If the control of a small robot fails, its upper arm can swing forward past the end of its range at full speed. Something on the shoulder has to catch it softly enough that neither casting breaks.

- The energy to take is 26 J, in one blow.
- The force should stay below 22 kN.
- The part lies in a flat-bottomed pocket of 19 × 61 mm with 5.5 mm corner radii, at least 1.5 mm deep.
- The arm meets it with a flat face parallel to the pocket's floor. At the end of the normal range that face is 10.7 mm above the floor, and the two must not touch there.
- Reducer grease may reach it; the air is at 5 to 40 °C.
- It is replaced after a crash. 400 are needed a year, plus spares.

A solid rubber block does this with no moving parts. NBR withstands the grease, and a hard grade of 90 Shore A takes the energy in a short stroke. It is cut by water jet from 10 mm sheet, so it needs no mould. A laser would char the edges of so thick a rubber and give off toxic fumes.

The block is 18 × 60 mm with 5 mm corners, which leaves 0.5 mm all round in the pocket. At 10 mm thick it stays 0.7 mm clear of the arm at the end of the range. Ordinary rubber sheet of this size can be 1 mm too thick and would touch, so the sheet is measured before cutting and may be 10.4 mm at most. That leaves 0.3 mm for the glue and for clearance. Most of its height stands above the pocket, where it can bulge.

I expect it to stop the arm in about 3.5 mm. The mean force is then 26 / 0.0035 = 7.4 kN, and since rubber stiffens as it is squeezed, the peak is estimated at 19 kN, or 18 MPa over the block's face. That peak rests on usual rubber stiffness and has to be tested.

There are no screw holes, which would weaken the block and put metal in the arm's way. The pocket holds it sideways, and glue holds it down.

CAD program (build123d, mm):

```python
"""Shoulder buffer. Takes the 26 J of the stretched arm in 3.5 mm, at about 19 kN."""

import math
from collections import namedtuple
from build123d import *

def rounded(x0, y0, x1, y1, r):
    return [(x1 - r, y1 - r, r), (x0 + r, y1 - r, r), (x0 + r, y0 + r, r), (x1 - r, y0 + r, r)]


Buffer = namedtuple("Buffer", "slope along seat length thick")  # the first three place the block on the shoulder and are not used here
FRONT_BUFFER = Buffer(25, 51, 265.2, 18, 10)
BUFFER_WIDTH = 60


def tangents(arcs, inset=0):
    """Each arc of an outline as (start, end, centre, radius)."""
    arcs = [(Vector(x, y), r - inset) for x, y, r in arcs]
    normals = []
    for (a, ra), (b, rb) in zip(arcs, arcs[1:] + arcs[:1]):
        angle = math.atan2((b - a).Y, (b - a).X) - math.acos((ra - rb) / (b - a).length)
        normals.append(Vector(math.cos(angle), math.sin(angle)))
    return [(c + normals[k - 1] * r, c + normals[k] * r, c, r) for k, (c, r) in enumerate(arcs)]


def outline(arcs, inset=0, z=0):
    spans, edges = tangents(arcs, inset), []
    for (start, end, centre, r), following in zip(spans, spans[1:] + spans[:1]):
        edges += [Edge.make_tangent_arc(start, Vector(0, 0, 1).cross((start - centre) / r), end), Edge.make_line(end, following[0])]
    return Pos(0, 0, z) * Wire(edges)


def area(arcs, inset=0):
    return Face(outline(arcs, inset))


def buffer_outline(buffer, along=0, margin=0):
    x, z = buffer.length / 2 + margin, BUFFER_WIDTH / 2 + margin
    return rounded(along - x, -z, along + x, z, 5 + margin)


face = area(buffer_outline(FRONT_BUFFER))
thickness = FRONT_BUFFER.thick
holes = ()
windows = ()

with BuildPart() as sheet:
    with BuildSketch():
        add(face)
        for points, d in holes:
            with Locations(*points):
                Circle(d / 2, mode=Mode.SUBTRACT)
        for window in windows:
            add(window, mode=Mode.SUBTRACT)
    extrude(amount=thickness, dir=(0, 0, 1))

result = sheet.part
```
